This handle draws a 4 kg power module out of its bay and carries it. It mounts on the module's 1 mm steel face by two M3 × 6 screws, 70 mm apart on a horizontal line, put in from behind.

Three bare fingers must fit behind it: at least 60 mm wide and 25 mm deep. Nothing may stand more than 40 mm in front of the face. Air blows out through the face around it, so block as little as possible. The worst load is a 100 N pull straight out at the middle, without lasting bend. Indoor use, handled for years; it should stay clean and free of rust. 40,000 a year.

Round rod blocks little air and has no edges to cut fingers, so the handle is a U bent from 6 mm mild steel, chrome plated against rust and wear. A moulded bow would need a thicker section in the airstream.

With simply supported ends, 100 N at the middle of 70 mm gives 1750 N mm. The rod's section modulus is 21.2 mm³, so the stress is 83 MPa, about a third of the steel's 235 MPa yield.

The rod's centreline stands 31 mm out. That leaves 28 mm behind it and 64 mm between the legs for fingers, and the outside ends at 34 mm. Both bends have a 9.5 mm centreline radius, so one tool makes them, and the legs keep 21.5 mm straight for clamping in the drilling jig.

Each end is tapped M3, 7 mm deep. The screws reach 5 mm in, so they never bottom.

CAD program (FreeCAD, mm):

```python
"""Handle."""

import math

import FreeCAD as App
import Part
from FreeCAD import Vector

M3 = 3
HANDLE_D = 6
HANDLE_SPAN = 70
HANDLE_OUT = 31
HANDLE_R = 9.5
HANDLE_TAP = 7

bend_y = HANDLE_R - HANDLE_OUT
mid = HANDLE_R * math.sqrt(0.5)

p1 = Vector(0, 0, 0)
p2 = Vector(0, bend_y, 0)
p3 = Vector(HANDLE_R - mid, bend_y - mid, 0)
p4 = Vector(HANDLE_R, -HANDLE_OUT, 0)
p5 = Vector(HANDLE_SPAN - HANDLE_R, -HANDLE_OUT, 0)
p6 = Vector(HANDLE_SPAN - HANDLE_R + mid, bend_y - mid, 0)
p7 = Vector(HANDLE_SPAN, bend_y, 0)
p8 = Vector(HANDLE_SPAN, 0, 0)

path = Part.Wire([
    Part.LineSegment(p1, p2).toShape(),
    Part.Arc(p2, p3, p4).toShape(),
    Part.LineSegment(p4, p5).toShape(),
    Part.Arc(p5, p6, p7).toShape(),
    Part.LineSegment(p7, p8).toShape(),
])
taps = [
    Part.makeCylinder(M3 / 2, HANDLE_TAP, Vector(x, 0, 0), Vector(0, -1, 0))
    for x in (0, HANDLE_SPAN)
]
profile = Part.Wire([Part.makeCircle(HANDLE_D / 2, p1, Vector(0, -1, 0))])
handle = path.makePipeShell([profile], True, False).cut(taps)

result = handle
Part.show(result)
```
